- Closes the gear space of a micro servo; carries the upper bearings, end stops and mount. The gears must be visible.
- Datum: centre of the body's underside, z up, mm.
- Sits at z 14.6 on a 23.4 x 12.4 body, corners R1.8, whose 0.5 high lip is set in 0.6 and cut back to R1.3 round each screw.
- Output gear, x −5.5: wheel Ø9.03 to z 22.4; shoulder Ø5.6 to 23.25; journal Ø4.9 to 24.55. Its 30° tab, radius 4.5, top 23.25, points to −x at neutral and must stop 90° each way.
- Gear pin, x 0.3: Ø1, top z 24.1; pinion Ø3.74 to 22.4, collar Ø2.4 to 22.85.
- Other wheels, up to Ø9.68 on both axes, end at or below z 18.75.
- Four Ø1 thread-forming screws, x ±10.1, y ±4.6, tips at z 18.9.
- Grommet: eye Ø4.2 at x −14.1, edge 2.4 thick from z 14.6.
- Stall loads: journal 37 N, pin 24 N, stop 32 N.
- 500,000 a year.

Clear ABS, injection moulded, shows the gears. The mould parts at the seam and everything draws along z.

Only the output gear and last pinion need height, so the roof stays at z 21.3. An 11.5 mm round boss and a 5.9 mm wide hood rise over those two. The boss carries sixteen short ribs. Walls are mostly 1.1 mm, and 0.9 mm over the output gear.

The journal runs in a 4.98 mm bore: 37 N on 4.9 x 1.0 mm is 8 MPa. The pin's end sits in a 1.02 mm socket under a small cap.

Two ledges hang from the boss's ceiling. The tab meets them over 1.6 x 0.65 mm, so 32 N gives 31 MPa.

Screw pilots are 0.8 mm. Past the flared mouth and short of the screw's point, 3 mm of full thread holds.

The lug reaches 4.7 mm, leaving 0.2 mm beyond the eye, so I open that end with a 1.9 mm slit. The gate enters the 2.4 mm thick lug.

The part in build123d (millimetres):

```python
"""Top case."""

import math
from build123d import *

LENGTH, WIDTH, HEIGHT = 23.4, 12.4, 21.3
CORNER_R = 1.8
TOP_EDGE_R = 0.3
HIGH_SEAM = 14.6
WALL, DRAFT = 1.1, 0.6
INSIDE_R = 0.3
PLAY = 0.05  # a side, at lips and seats
CLEAR = 0.15  # where mouldings must not bear
LIP = 0.5  # height of the locating lips
THIN_WALL = 0.9  # over the output gear
ROOF_UNDER = HEIGHT - WALL
OUTPUT_X = -5.5
SHAFT_GAP = 5.8
MOTOR_GAP = 5.7
PIN_X = OUTPUT_X + SHAFT_GAP
TRAVEL = 90  # each way from neutral to the stops
BOSS_D, BOSS_TOP, BOSS_EDGE_R = 11.5, 24.3, 0.6
RIBS, RIB_HEIGHT, RIB_GAP, RIB_INNER_R, RIB_OUTER_R = 16, 0.25, 0.4, 2.9, 4.7
HOOD_WIDTH, HOOD_TOP, HOOD_CORNER_R, HOOD_EDGE_R = 5.9, 24.1, 1.3, 0.4
BOSS_ROOM_D, HOOD_ROOM_D = 9.4, 4.4  # clear the output wheel and its pinion
BOSS_UNDER, HOOD_UNDER = BOSS_TOP - THIN_WALL, HOOD_TOP - WALL
CAP_D, CAP_TOP, CAP_EDGE_R = 2.6, 24.9, 0.6
LUG_REACH, LUG_WIDTH, LUG_THICK, LUG_CORNER_R, LUG_EDGE_R = 4.7, 11.6, 2.4, 1.2, 0.3
EYE_D, EYE_OUT, EYE_SLIT = 4.2, 2.4, 1.9  # takes a rubber mounting grommet
LUG_POCKET, LUG_POCKET_Y, LUG_POCKET_DEPTH = (2.8, 1.6), 3.9, 0.7
LUG_PAD_D, LUG_PAD_HEIGHT, LUG_PAD_OUT = 1.1, 0.15, 1.8
STUB_REACH, STUB_WIDTH = 0.6, 10.6  # root of a second lug, moulded short
LEDGE_INNER_R, LEDGE_ANGLE = 2.9, 30
SCREW_X, SCREW_Y = 10.1, 4.6
SCREWS = [(sx * SCREW_X, sy * SCREW_Y) for sx in (-1, 1) for sy in (-1, 1)]
SCREW_MOUTH_D = 1.3
SCREW_PILOT_D = 0.8
PILOT_TOP = 19.7
POST_R = 1.6
TOP_POST_R = 1.3
STAGES = [
    (0.175, MOTOR_GAP, 0.045, 11, 0.55, 2.42, 55, 9.1, 9.6, 0.7),  # motor to first gear, dry as moulded, with room for nylon to swell
    (0.18, SHAFT_GAP, 0.02, 12, 0.35, 2.58, 52, 9.14, 9.68, 0.9),  # first to second gear
    (0.25, SHAFT_GAP, 0.025, 10, 0.45, 3.12, 36, 8.66, 9.4, 1.8),  # second to third gear
    (0.3, SHAFT_GAP, 0.03, 10, 0.3, 3.74, 28, 8.05, 9.03, 3.4),  # third gear to output
]
MODULE, CENTRES, BACKLASH, PINION_TEETH, SHIFT, PINION_D, WHEEL_TEETH, FORM_D, WHEEL_D, FACE = zip(*STAGES)
WHEEL_GAP, END_FLOAT = (0.2, 0.3, 0.25, 0.25), 0.15  # under each wheel; over the gears of each shaft
WHEEL_Z = [HIGH_SEAM + sum(WHEEL_GAP[:k + 1]) + sum(FACE[:k]) for k in range(4)]
SHAFT_D, LEAD_IN = 1, 0.15
SLIP = 0.02
PIN_LENGTH, PIN_Z = 12, 12.1
JOURNAL_D, JOURNAL_TOP = 4.9, BOSS_TOP + RIB_HEIGHT
JOURNAL_PLAY = 0.08  # on the diameter, between two mouldings
TAB_ANGLE = 30
LEDGE_UNDER = WHEEL_Z[3] + FACE[3] + END_FLOAT + PLAY
UP = (Align.CENTER, Align.CENTER, Align.MIN)


def level(z):
    return Plane.XY.offset(z)


def downward(z):
    return Plane(origin=(0, 0, z), x_dir=(1, 0, 0), z_dir=(0, 0, -1))


def polar(radius, degrees):
    return radius * math.cos(math.radians(degrees)), radius * math.sin(math.radians(degrees))


def top_edges(builder):
    return builder.faces().sort_by(Axis.Z)[-1].outer_wire().edges()


def sector(inner, outer, start, end):
    """Part of a ring, between two angles."""
    with BuildSketch(mode=Mode.PRIVATE) as sketch:
        with BuildLine():
            for radius in (inner, outer):
                CenterArc((0, 0), radius, start, end - start)
            for angle in (start, end):
                Line(polar(inner, angle), polar(outer, angle))
        make_face()
    return sketch.sketch


def inside_outline(inset, post_r=POST_R):
    """The case's outline, set in, with the four screw posts left standing."""
    with BuildSketch(mode=Mode.PRIVATE) as sketch:
        RectangleRounded(LENGTH - 2 * inset, WIDTH - 2 * inset, CORNER_R - inset)
        with Locations(*SCREWS):
            Circle(post_r, mode=Mode.SUBTRACT)
    return sketch.sketch


def room(plane, outline, depth):
    """A drafted hollow with a rounded floor edge."""
    with BuildPart(mode=Mode.PRIVATE) as hollow:
        extrude(plane * outline, depth, taper=DRAFT)
        fillet(hollow.faces().sort_by(Axis(plane.origin, plane.z_dir))[-1].edges(), INSIDE_R)
    return hollow.part


eye_x = -LENGTH / 2 - EYE_OUT
lug_top = HIGH_SEAM + LUG_THICK
hood_length = SHAFT_GAP + HOOD_WIDTH / 2
with BuildPart() as case:
    # Gearbox cover
    with BuildSketch(level(HIGH_SEAM)):
        RectangleRounded(LENGTH, WIDTH, CORNER_R)
    extrude(amount=HEIGHT - HIGH_SEAM, taper=DRAFT)
    fillet(top_edges(case), TOP_EDGE_R)
    # Narrow hood over the last pinion, and the cap over the pin
    with BuildSketch(level(ROOF_UNDER)):
        with Locations((OUTPUT_X + hood_length / 2, 0)):
            RectangleRounded(hood_length, HOOD_WIDTH, HOOD_CORNER_R)
    extrude(amount=HOOD_TOP - ROOF_UNDER, taper=DRAFT)
    fillet(top_edges(case), HOOD_EDGE_R)
    with BuildSketch(level(HOOD_TOP)):
        with Locations((PIN_X, 0)):
            Circle(CAP_D / 2)
    extrude(amount=CAP_TOP - HOOD_TOP, taper=DRAFT)
    fillet(top_edges(case), CAP_EDGE_R)
    # Round boss with its ring of ribs
    with BuildPart() as boss:
        with BuildSketch(level(ROOF_UNDER)):
            with Locations((OUTPUT_X, 0)):
                Circle(BOSS_D / 2)
        extrude(amount=BOSS_TOP - ROOF_UNDER, taper=DRAFT)
        fillet(top_edges(boss), BOSS_EDGE_R)
        with Locations((OUTPUT_X, 0, BOSS_TOP)):
            Cone(RIB_OUTER_R, RIB_OUTER_R - RIB_HEIGHT, RIB_HEIGHT, align=UP)
            with PolarLocations(RIB_INNER_R, RIBS, 180 / RIBS):
                Box(RIB_OUTER_R, RIB_GAP, RIB_HEIGHT, align=(Align.MIN, Align.CENTER, Align.MIN), mode=Mode.SUBTRACT)
    # Mounting lug with its eye and two pockets
    with BuildPart() as lug:
        with BuildSketch(level(HIGH_SEAM)):
            with Locations((-LENGTH / 2 - LUG_REACH, 0)):
                RectangleRounded(LUG_REACH + 2 * LUG_CORNER_R, LUG_WIDTH, LUG_CORNER_R, align=(Align.MIN, Align.CENTER))
        extrude(amount=LUG_THICK, taper=DRAFT)
        fillet(top_edges(lug), LUG_EDGE_R)
        with Locations((eye_x, 0, HIGH_SEAM)):
            Cylinder(EYE_D / 2, LUG_THICK, align=UP, mode=Mode.SUBTRACT)
            Box(LUG_REACH, EYE_SLIT, LUG_THICK, align=(Align.MAX, Align.CENTER, Align.MIN), mode=Mode.SUBTRACT)
        with BuildSketch(downward(lug_top)):
            with Locations((-LENGTH / 2 - LUG_REACH / 2, 0)), GridLocations(0, 2 * LUG_POCKET_Y, 1, 2):
                RectangleRounded(*LUG_POCKET, LUG_EDGE_R)
        extrude(amount=LUG_POCKET_DEPTH, taper=DRAFT, mode=Mode.SUBTRACT)
        with Locations((-LENGTH / 2 - LUG_PAD_OUT, 0, lug_top - LUG_POCKET_DEPTH)), GridLocations(0, 2 * LUG_POCKET_Y, 1, 2):
            Cylinder(LUG_PAD_D / 2, LUG_PAD_HEIGHT, align=UP)
    # Stub on the far wall
    with BuildSketch(level(HIGH_SEAM)):
        with Locations((LENGTH / 2 + STUB_REACH, 0)):
            Rectangle(WALL, STUB_WIDTH, align=(Align.MAX, Align.CENTER))
    extrude(amount=LUG_THICK, taper=DRAFT)
    # Room for the gears, and the rebate for the deck's lip
    add(room(level(HIGH_SEAM), inside_outline(WALL, TOP_POST_R), ROOF_UNDER - HIGH_SEAM), mode=Mode.SUBTRACT)
    extrude(level(HIGH_SEAM) * inside_outline(WALL / 2, TOP_POST_R - PLAY), LIP + CLEAR, mode=Mode.SUBTRACT)
    for x, diameter, ceiling in ((OUTPUT_X, BOSS_ROOM_D, BOSS_UNDER), (PIN_X, HOOD_ROOM_D, HOOD_UNDER)):
        with BuildSketch(level(ROOF_UNDER)):
            with Locations((x, 0)):
                Circle(diameter / 2)
        extrude(amount=ceiling - ROOF_UNDER, taper=DRAFT, mode=Mode.SUBTRACT)
    # Two ledges that stop the output gear's tab
    stop = 180 - TRAVEL - TAB_ANGLE / 2
    for start in (stop - LEDGE_ANGLE, -stop):
        ledge = sector(LEDGE_INNER_R, BOSS_D / 2 - WALL / 2, start, start + LEDGE_ANGLE)
        extrude(Pos(OUTPUT_X, 0, LEDGE_UNDER) * ledge, BOSS_UNDER - LEDGE_UNDER, dir=(0, 0, 1))
    # Output bearing, seat of the pin and screw pilots, each with a lead-in
    for x, diameter, mouth, top in ((OUTPUT_X, JOURNAL_D + JOURNAL_PLAY, BOSS_UNDER, JOURNAL_TOP),
                                    (PIN_X, SHAFT_D + SLIP, HOOD_UNDER, PIN_Z + PIN_LENGTH + CLEAR)):
        with Locations((x, 0, mouth)):
            Cylinder(diameter / 2, top - mouth, align=UP, mode=Mode.SUBTRACT)
            Cone(diameter / 2 + LEAD_IN, diameter / 2, LEAD_IN, align=UP, mode=Mode.SUBTRACT)
    with Locations(*[(x, y, HIGH_SEAM) for x, y in SCREWS]):
        Cylinder(SCREW_PILOT_D / 2, PILOT_TOP - HIGH_SEAM, align=UP, mode=Mode.SUBTRACT)
        Cone(SCREW_MOUTH_D / 2, SCREW_PILOT_D / 2, LIP, align=UP, mode=Mode.SUBTRACT)

result = case.part
```
